A filament feeder has a sprung lever that swings a few degrees each time filament is loaded. It needs a pivot that can be screwed tight while the lever stays free.

Heights are from the floor of the feeder's body.

- An M3 screw with a 5.5 mm head passes down through the pivot and the floor into the motor behind.
- The lever is 7 mm thick, with a 5.1 mm bore. Its lower face must run 8.5 mm up.
- A wall of the body stands 6 mm from the pivot's axis.
- Side load: the spring presses with 28.4 N, 36.5 mm from the axis, and the roller pushes back with 67 N at 15.5 mm. The spring acts at the lever's mid-height, the roller 6 mm below it.
- No lubrication; the lever is aluminium.
- One per printer, 20 a year.

The load on the pivot is the difference of the two forces, 67 − 28 = 39 N. On a 5 mm journal under a 7 mm lever that is 39/35 = 1.1 MPa. The roller, 6 mm below the lever's middle, also tips the lever with 67 × 6 = 402 N mm, which adds 6 × 402/(5 × 7²) = 9.8 MPa at the journal's ends. The peak of about 11 MPa is still low for brass that turns only a few degrees at each loading, so a plain dry bearing will do. Brass against aluminium runs without grease and turns easily from bar.

One stepped sleeve does the spacing and the bearing. Its foot, 8 mm in diameter and 8.5 mm high, carries the lever at the right height and stays 2 mm off the wall. Above the shoulder the 5 mm journal fits the lever's 5.1 mm bore.

The whole sleeve is 15.7 mm long, which is 0.2 mm more than foot and lever together. The screw therefore clamps the sleeve and leaves the lever 0.2 mm of end play. Its 5.5 mm head still overlaps the bore and keeps the lever on. The 3.2 mm bore clears the M3 screw and leaves a 0.9 mm wall at the journal.

The part in CadQuery (millimetres):

```python
"""Pivot sleeve."""

import cadquery as cq

FEEDER_BASE = 5
LEVER_Z = 13.5
LEVER_T = 7
PIVOT_D = 5
PIVOT_BORE, PIVOT_FOOT_D, PIVOT_FOOT, PIVOT_L = 3.2, 8, LEVER_Z - FEEDER_BASE, LEVER_Z + LEVER_T - FEEDER_BASE + 0.2

result = (
    cq.Workplane("XY")
    .circle(PIVOT_FOOT_D / 2)
    .circle(PIVOT_BORE / 2)
    .extrude(PIVOT_FOOT)
    .union(
        cq.Workplane("XY")
        .circle(PIVOT_D / 2)
        .circle(PIVOT_BORE / 2)
        .extrude(PIVOT_L)
    )
)
```
